A 2.5 kg battery pack slides into a box from the rear and must not rattle or lift, without straps. I'd like one piece that does two jobs.

Job one: two of them fixed under a flat plate, 31 mm above the pack's top, hold it down. The pack slides in beneath them, so they mustn't catch its front edge. Job two: two fixed to the inside of the rear door, 37 mm from the pack's end, hold it forward. There the pack's handle and leads take up the middle 23 mm to either side of the centre line, and the pack ends at 45 mm.

A 3 g landing throws 74 N at either pair. The pack is soft-cased and must not be dented. Count 400 pieces a year.

A soft-cased pack and two gaps with some scatter suggest firm foam, squeezed a little. The two gaps differ, so one block can serve both if its two sides differ too. It is 32 mm high for the 31 mm gap and 38 mm long for the 37 mm gap, so it presses by 1 mm in either place.

On the door there are 22 mm between the handle's zone and the pack's edge, and a thickness of 20 mm fits in. The piece is therefore a flat profile cut by laser from 20 mm sheet.

One lower corner is cut back as a ramp, 16 mm long and 6 mm high. Facing the rear, it leads the pack's edge underneath. That leaves a flat of 22 x 20 mm, and half of 74 N presses there with 84 kPa. On the door the end face is 26 x 20 mm, and the pressure is 71 kPa.

The part in CadQuery (millimetres):

```python
"""Battery stop. Two under the lower plate hold the pack down, two on the door hold it forward; each is squeezed by a millimetre.

Drawn lying on its side: in use y points up. The face y = 0 sits on the plate, or the face x = 0 on the door.
"""

import cadquery as cq

STOP = (38, 32, 20)
STOP_RAMP = (16, 6)

(length, height, t), (run, rise) = STOP, STOP_RAMP
stop = (
    cq.Workplane("XY")
    .polyline([(0, 0), (0, -height), (length - run, -height), (length, rise - height), (length, 0)])
    .close()
    .extrude(t)
)

result = stop
```
